A clear machine guard has 10 mm acrylic sides. Two hinge arms and one lock key are screwed to their inner faces; this part lies outside and receives those screws.

From the hinge axis, with x along the arm:

- Two M3 countersunk screws, 16 mm long, at x = 10 and 24. They first pass a 4 mm arm and the acrylic.
- The acrylic ends at x = −12, and 10.5 mm above the axis.
- The screws' ends must not stand out, since hands and cloths pass here.
- Worst load: about 600 N across each screw, when someone pulls the locked guard with 150 N at its handle.
- The acrylic must not crack under the screws' clamping force.
- It is wiped with water and mild cleaner.

Three per machine make 90 a year.

Threads cut in acrylic would strip and start cracks, so the screws need metal to pull on. A small steel plate gives them threads and spreads their clamping force over about 500 mm² of acrylic. At some 500 N a screw, that is only about 2 MPa.

The thickness follows from the screw, which reaches 16 − 4 − 10 = 2 mm into the plate and gives an M3 thread four turns. In a 2 mm plate it would end flush at these sizes. But extruded acrylic may be 0.5 mm thin and a screw 0.35 mm long, so an end could stand out by 0.85 mm, which the brief forbids. The plate is therefore 3 mm thick. The ends then stay at least 0.15 mm inside, and at nominal sizes the thread keeps its four turns. The sides must be cut from extruded sheet: cast sheet may be 1.4 mm thin, and an end could still stand out by 0.75 mm.

The outline is a slot shape, 40 × 14 mm, with round ends that leave no corners for hands or cloths to catch on. It runs from x = −11 to 29 and so stays inside the acrylic's edges.

One laser-cut shape serves both hinges and the lock key. The two holes are tapped, and powder coating protects the steel from cleaning water. The threads are plugged while the plate is coated, or the powder would clog them.

The model, in CadQuery:

```python
"""Hinge plate. Lies outside on the guard, and takes the screws of a hinge's arm or of the lock's key."""

import cadquery as cq

HINGE_Y = 335
HINGE_Z = 410
HINGE_PLATE_Y, HINGE_PLATE_L, HINGE_PLATE_W, HINGE_PLATE_T = 344, 26, 14, 3  # Y: its middle; L: between the centres of its round ends; T: keeps the longest screw's end inside

ARM_POINTS = [(HINGE_Y + y, HINGE_Z) for y in (10, 24)]
HINGE_PLATE_HOLES = [(y - HINGE_Y, 0) for y, _ in ARM_POINTS]

plate = (
    cq.Workplane("XY")
    .center(HINGE_PLATE_Y - HINGE_Y, 0)
    .slot2D(HINGE_PLATE_L + HINGE_PLATE_W, HINGE_PLATE_W)
    .extrude(-HINGE_PLATE_T)
)
holes = cq.Workplane("XY").pushPoints(HINGE_PLATE_HOLES).circle(3 / 2).extrude(-HINGE_PLATE_T)

result = plate.cut(holes)
```
